- This piece holds down the front of a drone's battery hatch, which has screws only farther aft.
- Datum: the hatch's rim plane, and the rear face of a fixed crossbar in the nose.
- Crossbar: 5 mm deep, 12 mm high, underside 6 mm above the rim.
- Hatch: thin formed plastic. Its inside is about 60 mm above the rim just in front of the bar, and falls to about 40 mm at 25 mm forward. The piece is fixed there.
- Motion: the hatch is set down 10 mm too far forward, then slides aft until the piece holds under the bar.
- Load: 40 N upward, from air pressure on the hatch at 25 m/s.
- Quantity: 40 a year.

The piece must reach down from a doubly curved roof, pass in front of the bar and turn back under it. Sintered PA12 gives the curved bonding face and the hook in one piece, with no tool.

The hook is 24 mm wide and 4 mm thick. It reaches 7 mm back from its post, under the bar's full depth, so the 10 mm slide clears it. With 40 N at its very tip, the post bends most: 40 × 9/(24 × 4²/6) = 5.6 MPa, about an eighth of what PA12 bears.

The hook's upper face lies 0.2 mm below the bar, so the hatch can't rattle far. Its tip is bevelled by 1.5 mm to find the gap. The post stands 2 mm clear of the bar, which leaves the screws to set the hatch's position.

Above the hook the post thickens from 4 to 18 mm, to give the glue a broad face on the thin hatch.

The part in CadQuery (millimetres):

```python
"""Hatch tongue.

y runs forward from an origin 745.5 mm behind the crossbar's rear face, z up from the hatch's rim.
"""

import math
import cadquery as cq

SIDES = (1, -1)
BOND = 0.15  # glue line
SEAM = 0.3  # gap between neighbouring shells
POD_HALF = 130
POD_WALL = 1.2
POD_DRAFT = 3
COWL_Y = -365
POD_ROWS = (
    (COWL_Y + SEAM, 120, -101, 0, 123, 3.3, 5), (-280, 128, -104, 0, 127, 3.3, 5), (-210, POD_HALF, -104, 0, 136, 3.3, 4.5),
    (-50, POD_HALF, -104, 0, 172, 3.3, 3.2), (0, POD_HALF, -104, 0, 168, 3.3, 3), (45, POD_HALF, -104, 0, 154, 3.3, 2.9),
    (110, POD_HALF, -104, 0, 129, 3.3, 2.7), (190, POD_HALF, -104, 0, 114, 3.3, 2.6), (270, POD_HALF, -104, 0, 114, 3.3, 2.5),
    (430, POD_HALF, -104, 0, 129, 3.2, 2.3), (520, 127, -101, 0, 135, 2.9, 2.2), (620, 114, -94, 0, 125, 2.5, 2.1),
    (700, 90, -77, 0, 98, 2.3, 2), (750, 60, -52, 0, 64, 2, 2), (775, 32, -28, 0, 34, 2, 2), (784, 6, -5, 0, 6, 2, 2))
CATCH_BAR = (5, 12)
CATCH_AT = (748, 12)
TONGUE = (24, 4)


def tan(degrees):
    return math.tan(math.radians(degrees))


def arch(y, half, mid, high, power, draft):
    """Half an outline across Y, from the widest line over the top (or under the bottom) and back to it."""
    lean = min(tan(draft) * abs(high), 0.6 * half)
    turns = [k * math.pi / 200 for k in range(201)]
    rise = [abs(math.sin(t)) ** (2 / power) if 0 < k < 200 else 0 for k, t in enumerate(turns)]
    fine = [((half - lean * r) * math.copysign(abs(math.cos(t)) ** (2 / power), math.cos(t)), mid + high * r) for t, r in zip(turns, rise)]
    run = [0]
    for a, b in zip(fine, fine[1:]):
        run.append(run[-1] + math.dist(a, b))
    points = [fine[0]]
    for k in range(1, 16):
        s = run[-1] * k / 16
        i = sum(r <= s for r in run) - 1
        points.append([a + (b - a) * (s - run[i]) / (run[i + 1] - run[i]) for a, b in zip(fine[i], fine[i + 1])])
    ways = [cq.Vector(-lean, 0, way * high).normalized() * (run[-1] / 16) for way in SIDES]
    return cq.Edge.makeSpline([cq.Vector(x, y, z) for x, z in (*points, fine[-1])], tangents=ways, parameters=list(range(17)), scale=False)


def ring(row, draft=0):
    y, half, bottom, mid, top, below, above = row
    return cq.Wire.assembleEdges([arch(y, half, mid, top - mid, above, draft), arch(y, half, mid, bottom - mid, below, draft)])


def faired(rows, count):
    """Rows at even steps, on curves that pass through the given ones and never overshoot them."""
    steps = [math.hypot(b[0] - a[0], max(abs(v - u) for u, v in zip(a[1:5], b[1:5]))) for a, b in zip(rows, rows[1:])]
    rates = [[(v - u) / h for u, v in zip(a, b)] for a, b, h in zip(rows, rows[1:], steps)]
    slopes = [rates[0], *([2 * p * q / (p + q) if p * q > 0 else 0 for p, q in zip(a, b)] for a, b in zip(rates, rates[1:])), rates[-1]]
    out = []
    for i in range(count):
        s, k = i * sum(steps) / (count - 1), 0
        while k < len(steps) - 1 and s > steps[k]:
            s, k = s - steps[k], k + 1
        t, h = s / steps[k], steps[k]
        out.append([(1 + 2 * t) * (1 - t) ** 2 * a + t * (1 - t) ** 2 * h * p + t * t * (3 - 2 * t) * b + t * t * (t - 1) * h * q
                    for a, b, p, q in zip(rows[k], rows[k + 1], slopes[k], slopes[k + 1])])
    return out


def inward(rows, wall, open_end):
    """The rows of the room inside a wall. It runs past the open end: -1 the rear, 1 the front, 0 both."""
    out = []
    for k, row in enumerate(rows):
        before, after = rows[max(k - 1, 0)], rows[min(k + 1, len(rows) - 1)]
        slope = [(b - a) / (after[0] - before[0]) for a, b in zip(before, after)]
        end = -1 if k == 0 else 1 if k == len(rows) - 1 else None
        shift = wall * slope[1] / math.hypot(1, slope[1]) if end is None else end * (0.5 if open_end in (0, end) else -wall)
        out.append([v + rate * shift + way * wall * math.hypot(1, rate) for v, rate, way in zip(row, slope, (0, -1, 1, 0, -1, 0, 0))])
    return out


def hull(rows, draft=0):
    return cq.Solid.makeLoft([ring(row, draft) for row in rows])


def pod_room(wall):
    return hull(inward(faired(POD_ROWS, 56), wall, -1), POD_DRAFT)


(width, t), rear = TONGUE, CATCH_AT[0] - CATCH_BAR[0] / 2
post, hook = rear + CATCH_BAR[0] + 2, CATCH_AT[1] - CATCH_BAR[1] / 2 - 0.2
tongue = (
    cq.Workplane("YZ")
    .polyline([(rear, hook - t), (post + t, hook - t), (post + t, hook + 16), (post + 18, hook + 24), (post + 18, 80), (post, 80),
               (post, hook), (rear + 2, hook), (rear, hook - 1.5)])
    .close()
    .extrude(width / 2, both=True)
    .intersect(cq.Workplane(obj=pod_room(POD_WALL + BOND)))
)

result = tongue
```
